A robot hand's thumb joints are turned by small geared drives through a 4 mm square steel pin. The thumb itself is printed nylon, and this part has to carry the pin's torque into it.

- Pin: 4.02 mm square, with small corner radii. It is also pressed into a 4.00 mm square hole in the cheek.
- Torque: 0.8 N m at the drive's peak; its clutch slips at 1.2 N m. At one joint a single part takes all of it.
- Nylon cheek: 3.7 mm thick and 11.6 mm across around the pin, running into the thumb. At one joint the bore for the next drive starts 15.7 mm from the pin's axis, so the part may reach 15 mm from that axis. It must leave at least half the cheek's thickness.
- It goes in from the cheek's open end, before the pin.
- No play that can be felt at the fingertip.
- 180 a year.

Pressed straight into nylon, a 4 mm square pin works on a lever of 2 mm at most, so 1.2 N m means some 600 N on soft edges. A flat steel key moves that force outward: at 12 mm from the axis it is 100 N.

The key is 1.5 mm stainless sheet, which leaves 2.2 mm of the cheek. Its round head is 9 mm across and leaves 1.8 mm of steel outside the square's corners. It tapers to a 6 mm wide tail that ends 15 mm from the axis, and the slim end goes first into a channel of the same outline, 0.05 mm wider on each side. Just beyond the pin the bending stress is about 55 MPa, against a yield near 200.

The outline is laser-cut. The laser leaves the square hole slightly small, and a broach brings it to 4.00 mm, so the pin presses in without play. The channel's 0.05 mm alone would let a fingertip 66 mm away move 0.3 mm each way; the cheek's own square hole, pressed on the same pin, takes that up.

The part in CadQuery (millimetres):

```python
"""Thumb key. Sits on a thumb joint's square pin, and in a channel of the printed cheek."""

import math
import cadquery as cq

LINK = 1.5
THUMB_KEY = 12
LEVER_WIDTH = 6
SQUARE = 4
SQUARE_CORNER = 0.4
LEVER_HEAD = 9

head, tip = LEVER_HEAD / 2, LEVER_WIDTH / 2

# Direction from each circle's centre to its tangent point on the +x side
out_y = -(head - tip) / THUMB_KEY
out_x = math.sqrt(1 - out_y**2)

piece = (
    cq.Workplane("XY")
    .moveTo(head * out_x, head * out_y)
    .threePointArc((0, head), (-head * out_x, head * out_y))
    .lineTo(-tip * out_x, -THUMB_KEY + tip * out_y)
    .threePointArc((0, -THUMB_KEY - tip), (tip * out_x, -THUMB_KEY + tip * out_y))
    .close()
    .extrude(LINK)
)

square = (
    cq.Workplane("XY")
    .rect(SQUARE, SQUARE)
    .extrude(LINK)
    .edges("|Z")
    .fillet(SQUARE_CORNER)
)

result = piece.cut(square)
```
